- Purpose: holds a sprung ball against the end of a drone's threaded arm lock, so that vibration can't unscrew it.
- Datum: the lock sleeve's end face when tight, and the arm's axis. x runs back from that face, y outward from the axis, z across.
- Sleeve: dimples on a 22.25 mm radius.
- Ball plunger: M5 x 12, adjusted by a slot in its rear end. It lies parallel to the axis at y = 22.25, z = 0, with its nose at x = 0.3. Spring force 6 to 12 N.
- Hinge body: a flat seat at y = 17, from x = 2 to 15, 36 mm wide, with M3 threads at x = 8, z = ±14.5. At x = 15 a step rises to y = 19, and to 22 in the middle. From x = 2 the body goes on into the sleeve as a threaded nose, 39 mm across at its root; the flat is cut on into this as far as x = 0.8.
- Nothing but the ball may touch the turning sleeve.
- Outdoors; 1,600 a year.

A plain block does this job. It is sawn from 6061 flat bar, 40 x 10 mm, as 36 x 9 isn't a stock size, and milled to 9 mm thick, 36 mm wide like its seat and 14 mm long, then drilled and tapped in a jig and anodised.

It fills x = 1 to 15. Its back rests against the hinge body's step, which squares it up, and its front stays 1 mm off the sleeve and 0.2 mm off the end of the cut in the nose. The M5 thread runs right through, so the plunger can be set from behind with a screwdriver. This is done before the block goes on, as the step then covers half of the hole. The nose stands 0.7 mm out of the block and the slot lies 2.7 mm deep.

The spring's 12 N is nothing for this section, so the holes decide its thickness. Beside the M5 thread 2.75 mm remains toward the seat and 1.25 mm outside. Two 3.4 mm holes, 29 mm apart, take the M3 screws well clear of the plunger.

CAD program (build123d, mm):

```python
"""Catch. Here x runs outward along the arm and the sleeve's end face lies at x = 317, so the brief's x is 317 less this one."""

from functools import cache
from build123d import *

UP = (Align.CENTER, Align.CENTER, Align.MIN)
SIDES = (-1, 1)
PITCH = {2.5: 0.45, 3: 0.5, 4: 0.7, 5: 0.8}
CLEAR = {2.5: 2.9, 3: 3.4, 4: 4.5}
CORE = {2.5: 2.05, 3: 2.5, 4: 3.3, 5: 4.2}


def hole(at, along, d, depth, sink=0):
    return {"at": at, "along": along, "d": d, "depth": depth, **({"countersink": sink} if sink else {})}


def tapped(at, along, size, depth, through=False):
    """A tapped hole with depth of full thread; a blind one is drilled three pitches deeper."""
    return {**hole(at, along, CORE[size], depth + (0 if through else 3 * PITCH[size])), "tap": size, "tap_depth": depth, "through": through}


def drill(holes):
    """Takes the holes out of the part being built, those of one size together."""
    size = lambda h: (h["d"], h["depth"], h.get("tap"), h.get("tap_depth"), h.get("countersink"))
    for d, depth, tap, tap_depth, sink in dict.fromkeys(map(size, holes)):
        with Locations(*[Plane(h["at"], z_dir=h["along"]) for h in holes if size(h) == (d, depth, tap, tap_depth, sink)]):
            Cylinder(d / 2, depth, align=UP, mode=Mode.SUBTRACT)
            if tap:
                Cylinder(tap / 2, tap_depth, align=UP, mode=Mode.SUBTRACT)
            if sink:
                Cone(sink / 2, 0, sink / 2, align=UP, mode=Mode.SUBTRACT)


FLAT_Y = 17
PAD_HALF = 18
CATCH_X = (302, 316)
CATCH_T = 9
CATCH_SCREW_Z = 14.5
CATCH_MIDDLE = sum(CATCH_X) / 2
DETENT_R = 22.25
CATCH_HOLES = [*[hole((CATCH_MIDDLE, FLAT_Y + CATCH_T, side * CATCH_SCREW_Z), (0, -1, 0), CLEAR[3], CATCH_T) for side in SIDES],
               tapped((CATCH_X[0], DETENT_R, 0), (1, 0, 0), 5, CATCH_X[1] - CATCH_X[0], through=True)]


@cache
def make_catch():
    with BuildPart() as catch:
        with Locations((CATCH_MIDDLE, FLAT_Y + CATCH_T / 2, 0)):
            Box(CATCH_X[1] - CATCH_X[0], CATCH_T, 2 * PAD_HALF)
        drill(CATCH_HOLES)
    return catch.part


result = make_catch()
```
